At the lower end of a laser cladding lance, cooling water must cross from one channel to another right above the hot tip, without reaching the beam. This insert sits in a copper tube's 9.6 mm bore, in 14.5 mm of free length; two 3.5 mm water holes enter the bore 90° apart, 7.5 mm above the tip's inner end. About 2 L/min passes at up to 5 bar, while a beam under 2 mm wide and shielding gas go down the middle; 20 are needed a year.

No rubber seal would last this close to the melt pool, so the insert is brazed in. Copper matches the tube in conductivity and expansion. It is turned to 9.5 mm, which leaves 0.05 a side for the silver.

A groove round the middle, 5 mm wide with a floor of 6.5, joins the two water holes and is wider than they are. The water goes both ways round, through 2 × 7.75 mm². At 2 L/min that is about 2.2 m/s on average, fast enough to carry heat off well.

Above and below the groove, 4.5 mm of full diameter gives the braze its length. The 4 mm bore clears the beam by 1 mm a side, with room for the gas, and leaves 1.25 mm of copper between gas and water. The length is 14 mm, so the tip below can seat freely.

The model, in build123d:

```python
"""Nozzle core. z = 0 is the middle of its groove, level with the water holes, 7.5 mm above the tip's inner end."""

from build123d import *

TIP_SEAT = 9.6
TIP_BORE = 4
BRAZE = 0.1
CORE_L = 14
CORE_GROOVE = 6.5
CORE_GROOVE_W = 5


def spin(points, on=Location(), edge=0.5, mode=Mode.ADD):
    """Revolves (diameter, z) about the z of on; square outside corners get a lead-in."""
    p = [Vector(d / 2, 0, z) for d, z in points]
    way, out = sum(a.cross(b).Y for a, b in zip(p, p[1:] + p[:1])), []
    for a, b, c in zip(p[-1:] + p, p, p[1:] + p[:1]):
        u, v = (a - b).normalized(), (c - b).normalized()
        sharp = edge and b.X > 0 and abs(u.dot(v)) < 0.2 and v.cross(u).Y * way > 0 and min((a - b).length, (c - b).length) > 2.5 * edge
        out += [b + u * edge, b + v * edge] if sharp else [b]
    revolve(on * Face(Wire.make_polygon(out)), Axis(on.position, Plane(on).z_dir), mode=mode)


d, half = TIP_SEAT - BRAZE, CORE_GROOVE_W / 2
with BuildPart() as p:
    spin([(TIP_BORE, -CORE_L / 2), (d, -CORE_L / 2), (d, -half), (CORE_GROOVE, -half), (CORE_GROOVE, half), (d, half), (d, CORE_L / 2), (TIP_BORE, CORE_L / 2)], edge=0)

result = p.part
```
